Inside a robot's wheel hub, this piece turns with the wheel's aluminium lid, carries the lid on a ball bearing, and drives the disc of a parking and emergency brake. The datum is the bearing's face towards the motor, with distances measured outwards. The bearing is a 6205, 52 x 15, whose outer ring turns; its shoulder should be 46 in diameter, and the fixed axle ends level with its far face. The lid's inner face is at 29.5, with a centring pocket 24 wide and 3 deep.

The disc lies from 20.3 to 25.3 and must slide freely. Its bore is a 60.2 mm square with corners rounded to 68.6 diameter. The brake's body around it has a 70 mm bore. Loads are 60 N m of braking torque and 1.7 kN on the bearing. It runs dry and sealed in. 600 a year.

The disc's square bore suggests the stock. Bright C45 bar, 60 square, already has the four flats, so I only saw it off and turn the rest. The corners are turned to 68, which passes the brake's 70 mm bore.

The disc is only 5 thick and pushes near the ends of the flats. 60 N m over four flats, 16 mm from their middles, is 0.94 kN on each, repeated at every stop. That is why this piece is steel, although the lid is aluminium.

The bearing's outer ring turns under its load and would creep in a loose seat, so the bore is 51.98. Under the flats 4 mm of wall remains. Inside the 46 mm shoulder a 1 mm recess keeps the end of the axle free.

The outer end is 13.5 thick. A 24 mm pilot centres it in the lid, and six M5 threads on a 46 mm circle hold it. Each has to pass 60 / (6 x 0.023) = 435 N.

CAD program (CadQuery, mm):

```python
"""Brake hub. Steel. It holds the outer bearing, and its four flats carry the brake disc.

z points outwards; the datum, the bearing's face towards the motor, lies at z = 28.
"""

import cadquery as cq

BEARING_D = 52
BEARING_W = 15
BEARING_SHOULDER = 46
OUTER_BEARING_Z = 28
STEEL_SEAT_D = BEARING_D - 0.02
BRAKE_HUB_D, BRAKE_HUB_FLATS, BRAKE_HUB_PILOT, BRAKE_HUB_PCD, BRAKE_HUB_THREAD = 68, 60, (24, 2.5), 46, 8.5
LID_Z = 57.5
PITCH = {3: 0.5, 4: 0.7, 5: 0.8, 6: 1, 8: 1.25, 10: 1.5}
CORE = {3: 2.5, 4: 3.3, 5: 4.2, 6: 5, 8: 6.8, 10: 8.5}
EDGE = 0.5  # lead-in chamfer of turned pieces


def tapped(body, pcd, count, d, depth, z):
    """A ring of blind threads that go down from height z, drilled three pitches deeper."""
    face = cq.Workplane("XY", origin=(0, 0, z))
    return (
        body.copyWorkplane(face).polarArray(pcd / 2, 0, 360, count).hole(d, depth)
        .copyWorkplane(face).polarArray(pcd / 2, 0, 360, count).hole(CORE[d], depth + 3 * PITCH[d])
    )


r, seat, shoulder, pilot = BRAKE_HUB_D / 2, STEEL_SEAT_D / 2, BEARING_SHOULDER / 2, BRAKE_HUB_PILOT[0] / 2 - 0.02
floor, tip = OUTER_BEARING_Z + BEARING_W, LID_Z + BRAKE_HUB_PILOT[1]
carrier = (
    cq.Workplane("XZ")
    .polyline([
        (seat + EDGE, OUTER_BEARING_Z), (r - 1, OUTER_BEARING_Z), (r, OUTER_BEARING_Z + 1), (r, LID_Z),
        (pilot, LID_Z), (pilot, tip - EDGE), (pilot - EDGE, tip), (0, tip),
        (0, floor + 1), (shoulder, floor + 1), (shoulder, floor), (seat, floor), (seat, OUTER_BEARING_Z + EDGE),
    ])
    .close()
    .revolve(360, (0, 0, 0), (0, 1, 0))
    .intersect(cq.Workplane("XY").box(BRAKE_HUB_FLATS, BRAKE_HUB_FLATS, tip, centered=(True, True, False)))
)
carrier = tapped(carrier, BRAKE_HUB_PCD, 6, 5, BRAKE_HUB_THREAD, LID_Z)

result = carrier
```
